This is the fixed half of a telescoping lower leg on a gait exoskeleton. Distances are measured down from the knee's axis.

- Above, the knee piece (6061 aluminium) ends in a 28 mm square spigot, whose tip is at 85 mm. The knee's fork reaches 26 mm from the axis and must stay clear at every bend.
- Below, a 28 mm square bar slides in your part. Its upper end moves from 90 to 190 mm.
- At 210 mm a sprung 6 mm pin comes in from the leg's outer side, ends 6 mm deep in the bar and sets the length. One part serves both legs. At the same height the stud of an M6 knob comes in from the rear and takes up the bar's play.
- A cuff's clamp, a foot lifter's arm, the pin's block and the pad with the knob's thread are welded on outside, between 98 and 222 mm. They need flat faces.

The knee's drive can bend it fore and aft with 176 N m. Keep it light; 120 a year.

The bar is square, so a square tube guides it and keeps it from turning. I saw it from 35 mm 6061 box section with a 3.3 mm wall, which is extruded to order: the stock 3 mm wall would leave the bar 1 mm of play. The 28.4 mm inside lets the bar slide, and the knob takes up the 0.4 mm of play.

It runs from 60 to 225 mm. At the top, 25 mm lie over the spigot for the weld, and 34 mm stay free to the fork. At the bottom, the fully drawn bar still has 35 mm inside, and the tube ends 3 mm below the last welded piece.

176 N m / 4,050 mm³ gives 43 MPa, which the metal also bears where welding has softened it.

The pin needs a 6.5 mm hole in the outer side wall only; both side walls have one, so that the part fits either leg. They lie on the neutral line of that bending. The knob's 6.6 mm hole goes through the rear wall only, near the lower end, where little bending is left. All are drilled in a jig.

The part in CadQuery (millimetres):

```python
"""Shank tube. The knee's axis is z, through the origin; x points forward and y up the leg, so what lies below the knee has a negative y."""

import cadquery as cq

CLEAR = {3: 3.4, 4: 4.5, 5: 5.5, 6: 6.6, 8: 9, 10: 11, 12: 13.5}  # ISO 273 medium
TUBE = 35
TUBE_WALL = 3.3
SHANK_TUBE = (-225, -60)
SHANK_LOCK = -210

ends = SHANK_TUBE
lock = SHANK_LOCK

tube = (
    cq.Workplane("ZX", origin=(0, ends[0], 0))
    .rect(TUBE, TUBE)
    .rect(TUBE - 2 * TUBE_WALL, TUBE - 2 * TUBE_WALL)
    .extrude(ends[1] - ends[0])
)
tube = tube.cut(
    cq.Workplane("XY", origin=(0, lock, 0)).circle(6.5 / 2).extrude(TUBE / 2, both=True)
)
tube = tube.cut(
    cq.Workplane("YZ", origin=(-TUBE / 2, lock, 0)).circle(CLEAR[6] / 2).extrude(TUBE_WALL)
)

result = tube
```
